Design the upper body of a toy excavator: it covers the tub, carries the boom and wears the trim. 50,000 a year; dry sand. Origin: floor under front axle; x right, y forward, z up, mm.

- Tub: seam z63.5, x±33, y12/−250; 2.6 screws from below, seats (±24,0,68), (±14,−235,94). Rear bushes Ø11, y−166,z44, in open-topped saddles.
- Boom: Ø4×65 pin, y−22,z88; root 37.1 wide; stops at z85,y−1.8/0.5 and y−33.3,z105; 140 N.
- Lift rams: Ø3 pins y16,z67.2; 8-wide eyes x±23.
- Gearbox, right wall (y,z): screws (−45.7,76.2),(−55.7,76.2); Ø3 pegs (−50.7,80.5),(−57.2,67.7).
- Deck underside z86, climbing from y−130.6 to z97.2 at y−147.6; screws (±22,−110).
- Fenders: seats x±41.5; (−19,95.5),(−54.5,100.5),(−52,71).
- Ø2.2 pegs: hood rails x±23.5,y−188.5/−212.5/−236.5; handles (−235,86.5),(−237,69.5); hose block (±5.5,−55); grille (x,z) (±19.5,70),(±17,96).
- Ø6 stacks (0,−204.5),(−16,−158); Ø1 aerial (−8.5,−166).

So many neighbours meet here that one moulding is the best way to hold their places. I choose injection-moulded ABS with 2 mm walls: it takes tapping screws, and small trim can be cemented to it.

The boom's slot is 37.6 mm wide at the pin, 0.25 mm clear of the root on each side. Two inner cheeks 2.2 mm thick stand beside it, so the pin is held by cheek and outer wall on both sides. Pads at the slot's ends stop the boom. At the upper stop the boom's back stands 11° off the pads' faces, so 140 N lands on their two lower edges, each 4 mm long. ABS yields at about 40 MPa, so these edges flatten to strips 0.44 mm wide, a dent of less than 0.1 mm, and then hold. The lower stop fares worse: its pads are only the top of the nose's sloping wall, and the boom's underside stands 36° off them, so 140 N lands on their rear edges. Strips of the same width are a dent of 0.3 mm there, which lets the boom sink about 1° further before they hold.

Tongues reach down into the tub's open saddles and hold the rear bushes. Screw bosses hang from the roof to the given seats. The trim's sockets in the top are backed by short bosses, because a 2 mm wall alone grips a peg poorly. The handle's lower peg gets a slot, so that scatter in its spacing does no harm.

Hood sides lean 2°. Door seams, hinges and the louvres on top are shallow relief, which needs no further pieces. The vents in the hood's sides and tail go right through.

The model, in CadQuery:

```python
"""Body."""

import math
import cadquery as cq

XY, XZ, YZ = cq.Plane.named("XY"), cq.Plane.named("XZ"), cq.Plane.named("YZ")
UP = (0, 0, 1)
RIGHT = (1, 0, 0)
WALL = 2
DRAFT, FINE, SHUT = 1, 0.6, 3.2  # degrees, on walls, on ribs, posts and bores, and where a mould's halves shut on each other
COVE = WALL / 2
SLOT_PLAY = 0.8
TIGHT = 0.05
PILOT = 2.15
CLEAR = 2.9
BOSS = 5.4
PEG = 2.2
PEG_DEPTH = 3
SUNK_HEAD = 5  # of a countersunk 2.6 screw
WHEELBASE = 166
AXLE_Z = 44
BUSH = 11
HALF = 33
SEAM = 63.5
NOSE = 12
TAIL = -250
BODY_SCREWS = [(-24, 0, 68), (24, 0, 68), (-14, -235, 94), (14, -235, 94)]
DECK_Z = 88
STEP_Z = 99.5
RAMP_Y = -130
FRONT_TOP, RIBBED_TOP, HOOD_TOP, HOOD_LEAN = 107, 111, 126, 2
HOOD_KNEE, HOOD_END, HOOD_SEAM_X, HOOD_SEAM_Y = (-178, HOOD_TOP), (-242, 112), 27, -174
FRONT_SIDE = [(NOSE, SEAM), (-7, 99, 4), (-15, 101.5, 3), (-18, FRONT_TOP, 3), (-60, FRONT_TOP, 3), (-63, RIBBED_TOP, 3), (-87, RIBBED_TOP, 3), (-87.6, SEAM)]
SADDLE_SIDE = [(-80, SEAM), (-80, DECK_Z - WALL), (RAMP_Y - 0.6, DECK_Z - WALL), (-148.4, STEP_Z - WALL - 0.3), (-152.5, STEP_Z - WALL - 0.3), (-152.5, SEAM)]
HOOD_SIDE = [(-147.7, SEAM), (-148.4, HOOD_TOP, 4), (*HOOD_KNEE, 20), (*HOOD_END, 4), (TAIL, SEAM)]
FENDER_SCREWS = [(-19, 95.5), (-54.5, 100.5), (-52, 71)]
FENDER_SEAT = 41.5
HOOD_RAIL_X, HOOD_RAIL_POSTS = 23.5, (-188.5, -212.5, -236.5)
HANDLE_PEGS = [(-235, 86.5), (-237, 69.5)]
EXHAUST_AT, INTAKE_AT, ANTENNA_AT, STACK, STACK_SEAT = (0, -204.5), (-16, -158), (-8.5, -166), 6, 1.7
GRILLE_PEGS = [(-19.5, 70), (19.5, 70), (-17, 96), (17, 96)]
HOSE_BLOCK_Y = -55
DECK_SCREWS = [(-22, -110), (22, -110)]
COARSE_MODULE = 0.8
PINION = 12
SECTOR = 60
CASE_PAD = -10.7
CASE_MOUNTS = [(12, 14.5), (22, 14.5)]
CASE_PEGS = [(17, 18.8), (23.5, 6)]
CASE_PEG = 3
BOOM_PIVOT = (-22, 88)
BOOM_RAM_FOOT = (16, 67.2)
BOOM_PIN = 4
SLOT_HALF = 18.8
SLOT_END = -37.3
SLOT_SILL, STOP_X, LOWER_STOP, UPPER_STOP = 84, (13.7, 17.7), 85, -33.3  # pads at both ends of the slot meet the boom's flanks
CHEEK_LOW = 81  # of the body's two cheeks, which carry the boom's pin
CHEEK_EDGE = [(UPPER_STOP, FRONT_TOP - WALL), (UPPER_STOP + 1.2, 86), (-26, CHEEK_LOW)]
PIN = 3
RAM_X = 23
LUG_GAP = 4.15
MESH_ANGLE = 246  # from the boom's pivot to its pinion


def tan(degrees):
    return math.tan(math.radians(degrees))


def polar(radius, degrees, about=(0, 0)):
    return about[0] + radius * math.cos(math.radians(degrees)), about[1] + radius * math.sin(math.radians(degrees))


def bearing(a, b):
    return math.degrees(math.atan2(b[1] - a[1], b[0] - a[0]))


def winding(points):
    return math.copysign(1, sum(a[0] * b[1] - a[1] * b[0] for a, b in zip(points, points[1:] + points[:1])))


def outline(points, height=0, plane=XY):
    """A closed wire through corners (x, y) or (x, y, radius), at a height over a plane."""
    points = points if winding(points) > 0 else points[::-1]
    wire = cq.Workplane(plane).workplane(offset=height)
    for k, (x, y, *radius) in enumerate(points):
        go = wire.lineTo if k else wire.moveTo
        if not radius:
            wire = go(x, y)
            continue
        p = cq.Vector(x, y)
        a, b = ((cq.Vector(*points[(k + step) % len(points)][:2]) - p).normalized() for step in (-1, 1))
        half = a.getAngle(b) / 2
        reach = radius[0] / math.tan(half)
        start, end = p + a * reach, p + b * reach
        middle = p + (a + b).normalized() * (radius[0] * (1 / math.sin(half) - 1))
        wire = go(start.x, start.y).threePointArc(middle, end)
    return wire.close()


def inset(points, by):
    """The same corners, with every side moved inward."""
    way, moved = winding(points), []
    for k, (x, y, *radius) in enumerate(points):
        p = cq.Vector(x, y)
        a = (p - cq.Vector(*points[k - 1][:2])).normalized()
        b = (cq.Vector(*points[(k + 1) % len(points)][:2]) - p).normalized()
        step = cq.Vector(-a.y - b.y, a.x + b.x) * (way * by / (1 + a.dot(b)))
        moved.append((x + step.x, y + step.y, *(max(r - math.copysign(1, way * a.cross(b).z) * by, 0.2) for r in radius)))
    return moved


def rect(x0, x1, y0, y1, *radius):
    return [(x0, y0, *radius), (x1, y0, *radius), (x1, y1, *radius), (x0, y1, *radius)]


def both_sides(half):
    return half + [(-x, *rest) for x, *rest in half[::-1]]


def pad(points, start, end, draft=0, plane=XY):
    """The outline drawn from one height to another; with draft it narrows on the way."""
    if not draft:
        return outline(points, start, plane).extrude(end - start)
    ends = outline(points, start, plane), outline(inset(points, abs(end - start) * tan(draft)), end, plane)
    return cq.Workplane(obj=cq.Solid.makeLoft([wire.val() for wire in ends], True))


def post(at, start, end, d, draft=0, plane=XY):
    """A round post or bore; d holds at its end, and with draft it is wider at its start."""
    foot, way = plane.toWorldCoords((*at, start)), plane.zDir * math.copysign(1, end - start)
    length = abs(end - start)
    if draft:
        return cq.Workplane(obj=cq.Solid.makeCone(d / 2 + length * tan(draft), d / 2, length, foot, way))
    return cq.Workplane(obj=cq.Solid.makeCylinder(d / 2, length, foot, way))


def bore(at, mouth, bottom, d=PILOT, plane=XY):
    """A cored hole; d holds at its mouth."""
    return post(at, mouth, bottom, d - 2 * abs(bottom - mouth) * tan(FINE), FINE, plane)


def slot(at, toward, start, end, d, plane=XY):
    """An oblong hole of that width, which points toward another place."""
    return cq.Workplane(plane).workplane(offset=start).moveTo(*at).slot2D(SLOT_PLAY + d, d, bearing(at, toward)).extrude(end - start)


def creases(part, way):
    """The sharp edges of a solid: its outside corners (1) or its inside ones (-1)."""
    solid = part.solids().val()
    seen, found = {}, []
    for face in solid.Faces():
        for edge in face.Edges():
            middle, key = edge.positionAt(0.5), edge.hashCode()
            normal = face.normalAt(middle)
            if key in seen and normal.cross(seen[key]).Length > 0.3:
                # a step past one face ends in the material only at an inside corner
                if solid.isInside(middle + (normal - seen[key]) * 0.01) == (way < 0):
                    found.append(edge)
            seen[key] = normal
    return part.newObject(found)


def coved(room, radius):
    """A hollow with all its corners rounded, but those of its mouth, which faces down."""
    return creases(room, 1).filter(lambda edge: edge.Center().z > SEAM - 0.9).fillet(radius)


def eased(points, radius):
    """The same corners, none of them tighter than that radius."""
    return [(x, y, max([radius, *given])) for x, y, *given in points]


def countersink(at, face, way, plane=XY):
    """The seat of a countersunk screw that goes that way through a wall."""
    return post(at, face, face + way * (SUNK_HEAD - CLEAR) / 2, CLEAR, 45, plane).union(post(at, face, face + way * 3, CLEAR, plane=plane))


def relief(points, low, high, wall, way=RIGHT, width=0):
    """A panel, or a bead of that width round it, between two heights over a leaning wall. Its sides run the way that the steel leaves."""
    holes = [outline(inset(points, width), 0, wall).val()] if width else []
    step = cq.Vector(way) * (1 / wall.zDir.dot(cq.Vector(way)))
    panel = cq.Solid.extrudeLinear(outline(points, 0, wall).val(), holes, step * (high - low))
    return cq.Workplane(obj=panel.translate(step * low))


def group(parts):
    """These solids on one stack, to be added or cut together."""
    return cq.Workplane().newObject([solid for part in parts for solid in part.solids().vals()])


def pair(parts):
    """These solids on the right side, and their mirror images on the left."""
    right = group(parts)
    return group([right, right.mirror("YZ")])


def leaning(half, height, degrees):
    """The plane of a right side wall that leans inward; its coordinates are (y, z)."""
    return cq.Plane((half + height * tan(degrees), 0, 0), (0, 1, 0), (1, 0, tan(degrees)))


def taper(half, height, degrees):
    """All that lies between two such walls."""
    return pad(both_sides([(half + (height - z) * tan(degrees), z) for z in (10, 200)]), -100, 300, plane=XZ)


def across(points, half=90):
    """A side view (y, z), drawn right across."""
    return pad(points, -half, half, plane=YZ)


def hood_z(y):
    return min(HOOD_TOP, HOOD_TOP + (y - HOOD_KNEE[0]) * (HOOD_END[1] - HOOD_TOP) / (HOOD_END[0] - HOOD_KNEE[0]))


HOOD_WALL = leaning(HALF, SEAM, HOOD_LEAN)
HOOD_SLOPE = cq.Plane((0, *HOOD_KNEE), (1, 0, 0), (0, HOOD_END[1] - HOOD_TOP, HOOD_KNEE[0] - HOOD_END[0]))
BOOM_PINION = polar(COARSE_MODULE * (PINION + SECTOR) / 2, MESH_ANGLE, BOOM_PIVOT)
BOOM_BOX = cq.Plane((HALF - WALL - 0.19 + CASE_PAD, *BOOM_PINION), (0, -1, 0), (-1, 0, 0))
BOOM_MOUNTS, BOOM_PEGS = ([BOOM_BOX.toWorldCoords(at).toTuple()[1:] for at in places] for places in (CASE_MOUNTS, CASE_PEGS))


def axle_saddle():
    """Side view of the open saddle in the tub's walls, for the rear bush."""
    half = BUSH / 2 + 0.05
    return [(-WHEELBASE + way * (half + rise * tan(SHUT)), AXLE_Z + rise, *radius) for way, rise, *radius in ((-1, 24), (-1, -half, half - 0.12), (1, -half, half - 0.12), (1, 24))]


def boom_slot():
    """Under the top it follows the edge of the cheeks."""
    side = [(SLOT_END, 115), (SLOT_END, FRONT_TOP - WALL), *CHEEK_EDGE, (-3.3, CHEEK_LOW), (-3, SLOT_SILL), (10, SLOT_SILL), (10, 115)]
    stops = pair([pad(rect(*STOP_X, SLOT_END - 2, UPPER_STOP), FRONT_TOP - WALL, 120), pad(rect(*STOP_X, -2.5, 11), SLOT_SILL, LOWER_STOP, SHUT)])
    return across(side).intersect(taper(SLOT_HALF, BOOM_PIVOT[1], -FINE)).cut(stops)


def rounded_block(side, walls, radius):
    """A block of the body, with its edges rounded where they meet the side walls."""
    return (
        across(side)
        .intersect(walls)
        .faces()
        .filter(lambda face: abs(face.normalAt().x) > 0.9)
        .edges()
        .filter(lambda edge: edge.Center().z > SEAM + 0.1)
        .fillet(radius)
    )


upright, inner = taper(HALF, SEAM, 0), taper(HALF - WALL, SEAM, FINE)
nose_in, tail_in = eased(inset(FRONT_SIDE, WALL), COVE + 0.2), inset(HOOD_SIDE, WALL)
front_room = [(nose_in[0][0] + 1.6, SEAM - 1), *nose_in[1:-1], (nose_in[-1][0], SEAM - 1)]
hood_room = [(tail_in[0][0], SEAM - 1), *tail_in[1:-1], (tail_in[-1][0] - 0.5, SEAM - 1)]
saddle_room = [(-70, SEAM - 1), (-70, DECK_Z - 2 * WALL), (RAMP_Y - 1.2, DECK_Z - 2 * WALL), (-151, STEP_Z - 2 * WALL + 0.7), (-151, SEAM - 1)]
hood_inner = taper(HALF - WALL, SEAM, HOOD_LEAN)
sockets = [((side * HOOD_RAIL_X, y), hood_z(y), PEG) for side in (-1, 1) for y in HOOD_RAIL_POSTS] + [(EXHAUST_AT, hood_z(EXHAUST_AT[1]) + STACK_SEAT - 0.6, STACK), (INTAKE_AT, HOOD_TOP, STACK)]
sockets += [((x, HOSE_BLOCK_Y), FRONT_TOP - 0.6, PEG) for x in (-5.5, 5.5)]

body = rounded_block(FRONT_SIDE, upright, 2.5).union(group([across(SADDLE_SIDE, HALF), rounded_block(HOOD_SIDE, taper(HALF, SEAM, HOOD_LEAN), 3.5)]))
body = creases(body, -1).filter(lambda edge: edge.Center().y > RAMP_Y or edge.Center().z > DECK_Z).fillet(COVE / 2)  # at both ends of the saddle, under the deck
body = body.cut(group([coved(across(side).intersect(walls), COVE) for side, walls in ((front_room, inner), (saddle_room, taper(HALF - WALL, SEAM, 1)), (hood_room, hood_inner))]))
body = body.union(pad(rect(-5, 5, TAIL, TAIL + 1), SEAM, SEAM + 1.4))  # a land for the gate

# Nose: cheeks that carry the boom, ribs, and lugs for the boom's rams
cheek = [(UPPER_STOP, FRONT_TOP - 1), *CHEEK_EDGE, (1, CHEEK_LOW), (-7.5, 98), (-16, 100.5), (-19, FRONT_TOP - 1)]
body = body.union(pair([across(cheek).intersect(pad(rect(SLOT_HALF - 1, SLOT_HALF + 2.4, -60, 30), FRONT_TOP, 70, FINE))]))
body = creases(body, -1).filter(lambda edge: edge.Center().y > SLOT_END and abs(edge.Center().x) > SLOT_HALF + 1.5).fillet(COVE)
slope = cq.Plane((0, NOSE, SEAM), (-1, 0, 0), (0, FRONT_SIDE[1][1] - SEAM, NOSE - FRONT_SIDE[1][0]))
body = body.union(pair([relief(rect(x - 0.8, x + 0.8, 2, 21 if x < SLOT_HALF else 35), -0.5, 0.6, slope, UP) for x in (2.5, 7.5, 11.5, 22, 27)]))
lug = [(5, 75), (BOOM_RAM_FOOT[0] + 3.5, 70.2, 3), (BOOM_RAM_FOOT[0] + 3.6, SEAM), (NOSE - 1, SEAM)]
body = body.union(pair([across(lug).intersect(pad(rect(*sorted((RAM_X + way * LUG_GAP, RAM_X + way * (LUG_GAP + width))), 0, 30), SEAM, 80, FINE)) for way, width in ((-1, 4.5), (1, 1.9))]))
body = body.cut(boom_slot())

# Ribbed section before the cab
body = body.union(group([pad(rect(-16, 16, y - 0.6, y + 0.6), top - 0.5, top + 0.7) for top, ys in ((FRONT_TOP, range(-39, -50, -3)), (RIBBED_TOP, range(-67, -85, -3))) for y in ys]))
body = body.cut(pair([pad(rect(-84, -63, z - 0.4, z + 0.4), HALF - 0.4, HALF + 1, plane=YZ) for z in range(76, 107, 5)]))

# Hood: lid, louvres, doors and the frame of the mesh
body = body.union(group([relief(rect(-20, 20, -61, -4, 2), -0.5, 0.6, HOOD_SLOPE, UP), pad(rect(-4, 22, -173, -155, 2), HOOD_TOP - 0.5, HOOD_TOP + 0.5)]))
seam = HOOD_SEAM_X - 0.8, HOOD_SEAM_X
body = body.cut(pair([relief(rect(*seam, -61, -4), -0.4, 1, HOOD_SLOPE, UP), pad(rect(*seam, HOOD_SEAM_Y, -152), HOOD_TOP - 0.4, HOOD_TOP + 1)]))
body = body.cut(pad(rect(-HOOD_SEAM_X, HOOD_SEAM_X, HOOD_SEAM_Y - 0.4, HOOD_SEAM_Y + 0.4), HOOD_TOP - 0.4, HOOD_TOP + 1))
body = body.union(pair([pad(rect(5.5, 15.5, -y - 1.2, -y + 1.2), 0.3, 1.4, 25, HOOD_SLOPE) for y in range(9, 58, 5)]))
body = body.union(group([pad(rect(x, x + 1.2, -170, -158), HOOD_TOP, HOOD_TOP + 1.1) for x in range(0, 19, 3)]))
body = body.union(pair([relief([(-179, 116.5, 1.5), (-179, 95, 1.5), (-235, 95, 1.5), (-234.5, 104.5, 1.5)], -0.5, 0.7, HOOD_WALL, width=1.2)]))
body = body.cut(pair([relief(door, -0.4, 1, HOOD_WALL, width=0.8) for door in (rect(-216.5, -193, 65.8, 91, 1), rect(-240.5, -218, 65.8, 91, 1), rect(-189, -171, 65.8, 91, 1))]))
body = body.cut(pair([relief(rect(HOOD_SEAM_Y - 0.4, HOOD_SEAM_Y + 0.4, 93, 121), -0.4, 1, HOOD_WALL)] + [relief(rect(y - 2.5, y + 2.5, z, z + 1.2), -0.4, 1, HOOD_WALL) for y, low in ((-211, 75), (-225, 78)) for z in (low, low + 2.6, low + 5.2)]))
body = body.union(pair([relief(rect(y - 0.9, y + 0.9, z, z + length, 0.6), -0.6, 0.8, HOOD_WALL) for y, z, length in ((-217.2, 68, 4), (-217.2, 84, 4), (-241, 68, 4), (-240.6, 83, 4), (-197, 73, 13))]))
body = body.union(pair([relief(rect(-227.5, -220.5, 73.3, 74.9, 0.6), -0.6, 0.8, HOOD_WALL)]))
body = body.cut(pair([pad(rect(y - 0.7, y + 0.7, 104, 119, 0.6), HALF - 6, HALF, plane=YZ) for y in (-155, -158.5, -162, -165.5, -169)]))
body = body.cut(group([pad(rect(x - 1.3, x + 1.3, 71, 95, 1), -TAIL, -TAIL - 10, DRAFT, XZ) for x in (-10.5, -3.5, 3.5, 10.5)] + [post(at, -TAIL, -TAIL - 10, PEG, plane=XZ) for at in GRILLE_PEGS]))

# Bosses, sockets, and the tongues that hold the rear bushes down
body = body.union(group([post((x, y), hood_z(y) - 1.5, z, BOSS, FINE) for x, y, z in BODY_SCREWS[2:]] + [post((x, y), 90, z, BOSS, FINE).intersect(across(inset(FRONT_SIDE, 1))) for x, y, z in BODY_SCREWS[:2]]))
body = body.union(group([post(at, top + 0.6, top + 0.6 - PEG_DEPTH, d + 2.6) for at, top, d in sockets] + [post(at, DECK_Z - WALL - 1, DECK_Z - 10, BOSS, FINE) for at in DECK_SCREWS]))
body = body.union(pair([post(at, HALF - 0.5, FENDER_SEAT, BOSS, FINE, YZ) for at in FENDER_SCREWS] + [post(at, HALF - 2, HALF + 0.2, 4.6, plane=YZ) for at in HANDLE_PEGS]))
tongue = pad(rect(HALF - WALL, HALF - 0.05, -WHEELBASE - BUSH, -WHEELBASE + BUSH), SEAM, AXLE_Z + 3, DRAFT).intersect(across(inset(axle_saddle(), 0.15)))
body = body.union(pair([tongue.cut(post((-WHEELBASE, AXLE_Z), 20, 40, BUSH + 0.1, plane=YZ))]))
body = body.cut(group([bore((x, y), z, z + (8 if y > -180 else 14)) for x, y, z in BODY_SCREWS] + [bore(at, DECK_Z - WALL, DECK_Z - 9) for at in DECK_SCREWS]))
body = body.cut(group([post(at, top + 3, top - 6, d) for at, top, d in sockets] + [post(ANTENNA_AT, HOOD_TOP + 2, HOOD_TOP - 3, 2)]))
body = body.cut(pair([bore(at, FENDER_SEAT, HALF, plane=YZ) for at in FENDER_SCREWS] + [post(HANDLE_PEGS[0], HALF + 1, HALF - 4, PEG, plane=YZ)]))
body = body.cut(pair([slot(*HANDLE_PEGS[::-1], HALF + 1, HALF - 4, PEG - 2 * TIGHT, YZ)]))  # under the handle's lower foot; it is narrower than a hole, since only its flanks grip
body = body.cut(group([post(BOOM_PIVOT, -40, 40, BOOM_PIN + 0.1, plane=YZ), post(BOOM_RAM_FOOT, -30, 30, PIN - TIGHT, plane=YZ), *(countersink(at, HALF, -1, YZ) for at in BOOM_MOUNTS)]))
body = body.cut(group([post(at, HALF + 1, HALF - WALL - 0.5, CASE_PEG + 0.1, plane=YZ) for at in BOOM_PEGS]))

result = body
```
